- One of two blades on a clockwise rotor, seen from above, of a small camera quadcopter. It folds for carrying and is thrown open by spin.
- Hub: a 3.6 mm pin, 7.5 mm from the shaft, in a slot 3.8 mm high. A round post of 6.9 mm in the hub's middle must stop the blade at 110° either way.
- The next rotor's axis is 224 mm away, and the discs must not meet.
- Lift: 1.3 N a blade at 7,000 rpm; in hover, half of that for long spells.
- The shop's moulds fill long edges down to 1.0 mm in polycarbonate and 0.6 mm in easy-flowing plastics.
- Outdoor use, dry weather.
- Yearly need: 400,000.

A thin trailing edge saves drag, and that decides the material. Polycarbonate would be stiffer but stops at 1.0 mm in these moulds. Unfilled PA6 fills 0.6 mm, so the blade is injection moulded in that, at the price of more twist when moist. The edge is 0.7 mm measured upright, because the blade slopes there by about 23° at the widest chord: square to its lower face that leaves 0.64 mm, where 0.6 mm upright would leave only 0.55 mm and miss the limit.

The tip is 93.4 mm from the pivot, so the rotor is 202 mm across and clears its neighbour by 22 mm. The chord is widest, 22.5 mm, about a quarter of the way out. Pitch falls from 18° there to about 9° near the tip, where the air meets the blade faster.

The root is 7.2 mm wide, which brings its flank against the hub's post at 110°. At 3.65 mm thick it has 0.15 mm of play in the slot, and its 3.8 mm hole turns freely on the pin.

At 7,000 rpm the blade, about 2.4 g, pulls with 58 N. Over the 12.2 mm² beside the hole that is 5 MPa.

The part in CadQuery (millimetres):

```python
"""Blade B, the mirror image of blade A. The origin is on the pin's axis, 7.5 from the shaft, at mid-thickness of the root; x runs to the tip and z up."""

import math
import cadquery as cq

PIVOT_D = 3.6
BLADE_ROOT_W = 7.2
BLADE_ROOT_H = 3.65
EDGE = 0.7  # measured upright; the slope leaves 0.64 square to the lower face. The blades are of unfilled, translucent nylon, which fills 0.6 where PC needs 1
BLADE = [(4, 3.5, 0, -3.5, 0, 3.4, 2.8, 0), (8, 4.9, 0.6, -5.2, -0.5, 2.9, 1.4, 0.1), (13.5, 6.2, 1.6, -9.8, -2.2, 2.4, EDGE, 0.5),
         (19.5, 7.1, 2.7, -13.6, -3.8, 2.2, EDGE, 0.9), (26, 7.6, 3.1, -13.9, -3.7, 2.05, EDGE, 1.0), (35, 8, 3.4, -12.3, -2.8, 1.85, EDGE, 0.9),
         (46, 8.1, 3.6, -10.3, -1.7, 1.65, EDGE, 0.8), (58, 7.7, 3.7, -8.4, -0.4, 1.5, EDGE, 0.7), (70, 6.9, 3.7, -6.7, 0.7, 1.35, EDGE, 0.5),
         (80, 6, 3.7, -5.4, 1.5, 1.2, EDGE, 0.4), (86, 5.2, 3.7, -4.5, 2, 1.1, EDGE, 0.3), (90, 4.3, 3.6, -3.6, 2.3, 1, EDGE, 0.2),
         (92.3, 3, 3.4, -2.3, 2.6, 0.9, EDGE, 0.1), (93.4, 1.5, 3.2, -0.8, 2.9, 0.8, EDGE, 0)]
CHORD = (0, 0.03, 0.12, 0.33, 0.6, 0.82, 1)  # where a section is drawn, from its nose


def camber_line(station, lift=0.0):
    """Points of a blade station from its leading to its trailing edge: lift 1 is its upper face, -1 its lower one. A four-digit NACA section is laid over the thickness of the tail."""
    x, y0, z0, y1, z1, thick, tail, camber = station
    naca = lambda u: 2.969 * math.sqrt(u) - 1.26 * u - 3.516 * u ** 2 + 2.843 * u ** 3 - 1.036 * u ** 4
    return [cq.Vector(x, y0 + (y1 - y0) * u, z0 + (z1 - z0) * u + 4 * camber * u * (1 - u) + lift * ((thick - tail) * naca(u) + tail * (u > 0)) / 2) for u in CHORD]


def aerofoil(station):
    """One curve from the tail, round the nose and back."""
    points = camber_line(station, 1)[:0:-1] + camber_line(station, -1)
    skin = cq.Edge.makeSpline(points, parameters=[1 - math.sqrt(u) for u in CHORD[:0:-1]] + [1 + math.sqrt(u) for u in CHORD])
    return cq.Wire.assembleEdges([skin, cq.Edge.makeLine(points[-1], points[0])])


def make_blade_a():
    """Turns anticlockwise, seen from above."""
    half = BLADE_ROOT_W / 2
    root = (
        cq.Workplane("XY")
        .moveTo(0, -half)
        .lineTo(BLADE[0][0], -half)
        .lineTo(BLADE[0][0], half)
        .lineTo(0, half)
        .threePointArc((-half, 0), (0, -half))
        .close()
        .moveTo(0, 0)
        .circle(PIVOT_D / 2 + 0.1)
        .extrude(BLADE_ROOT_H / 2, both=True)
        .edges("%CIRCLE")
        .edges(cq.selectors.RadiusNthSelector(0))
        .chamfer(0.3)
    )
    return root.union(cq.Solid.makeLoft([aerofoil(station) for station in BLADE]))


part = make_blade_a()

result = part.mirror("XZ")
```
